- Carries the seat into which an autosampler's needle is pressed.
- Datum: needle axis, at the underside of the seat's shoulder; x rearward, y left, z up.
- Seat: a 9.94 mm plug under a 12.5 mm shoulder, reaching down to z -13.5. An O-ring at z -3.8, 10.5 mm outside when free, keeps it in place. It is pulled out upward for exchange.
- A capillary fitting enters the plug from below and must stay reachable.
- Behind: a sheet panel at x 34 with 4.5 mm holes at y 0, z -5 and -24.
- In front: a guard plate at x -15 with 3.4 mm holes at y -13 and 3, z -5.
- Vials swing past above the seat, so the space over z 0 stays free.
- The needle presses down with 20 N.
- Solvent drips. 1,500 a year.

With vials passing above and a fitting below, the holder is an arm reaching forward from the panel, with its foot turned down at the very back. The foot begins 24 mm behind the needle, which leaves room around the fitting.

This L has even 10 mm legs and is extruded in 6063, then sawn to 26 mm. That width puts 5 mm between each guard screw's axis and the edge.

The seat stands in a plain 10 mm hole. It squeezes the O-ring by 0.25 mm a side, enough to hold the seat yet let it be levered out. The hole's mouth widens to 11 mm at 60 degrees, so the 10.5 mm ring enters without being cut.

Panel and guard are held by blind threads, M4 at the back and M3 in front. The 10 mm foot gives the M4 threads their depth, and the 10 mm arm surrounds the O-ring. The load is small: 20 N x 24 mm at the foot gives 480 / (26 x 10² / 6) = 1.1 N/mm².

The part in FreeCAD (millimetres):

```python
"""Seat holder. Origin: on the needle's axis, 5 mm below the brief's datum, so the arm's top is at z 5 here."""

import FreeCAD as App
import Part
from FreeCAD import Vector
from math import radians, tan

CASE_X = (70, 419)
PANEL = CASE_X[0]
PITCH = {2: 0.4, 2.5: 0.45, 2.85: 0.635, 3: 0.5, 4: 0.7, 4.83: 0.794, 5: 0.8, 6: 1, 6.35: 0.907, 8: 1, 10: 1}
UP = Vector(0, 0, 1)
NEEDLE_AT = (36, -36)
SEAT_FEET = [(0, 0), (0, -19)]
SEAT_FRONT = -15
SEAT_MOUTH = 11
GUARD_SCREWS = [(-13, 0), (3, 0)]


def core(d):
    return round((d - PITCH[d]) * 20) / 20


def tapped(x, d, depth, at):
    """Blind threads, drilled two pitches deeper."""
    way = Vector(1 if depth > 0 else -1, 0, 0)
    tools = []
    for y, z in at:
        point = Vector(x, y, z)
        tools.append(Part.makeCylinder(d / 2, abs(depth), point, way))
        tools.append(Part.makeCylinder(core(d) / 2, abs(depth) + 2 * PITCH[d], point, way))
    return tools


def prism(y, points, depth):
    corners = [Vector(x, y, z) for x, z in points]
    face = Part.Face(Part.makePolygon(corners + corners[:1]))
    return face.extrude(Vector(0, depth, 0))


def lead_in(point, outward, across):
    """A 60 degree mouth, for an O-ring to pass."""
    return Part.makeCone(across / 2, 0, across / 2 / tan(radians(30)), point, outward * -1)


back = PANEL - NEEDLE_AT[0]
holder = prism(-18, [(SEAT_FRONT, -5), (back - 10, -5), (back - 10, -24), (back, -24), (back, 5), (SEAT_FRONT, 5)], 26)

tools = [Part.makeCylinder(10 / 2, 10, Vector(0, 0, -5))]
tools.append(lead_in(Vector(0, 0, 5), UP, SEAT_MOUTH))
tools += tapped(back, 4, -6.5, SEAT_FEET)
tools += tapped(SEAT_FRONT, 3, 7.5, GUARD_SCREWS)
for tool in tools:
    holder = holder.cut(tool)

result = holder.removeSplitter()
Part.show(result)
```
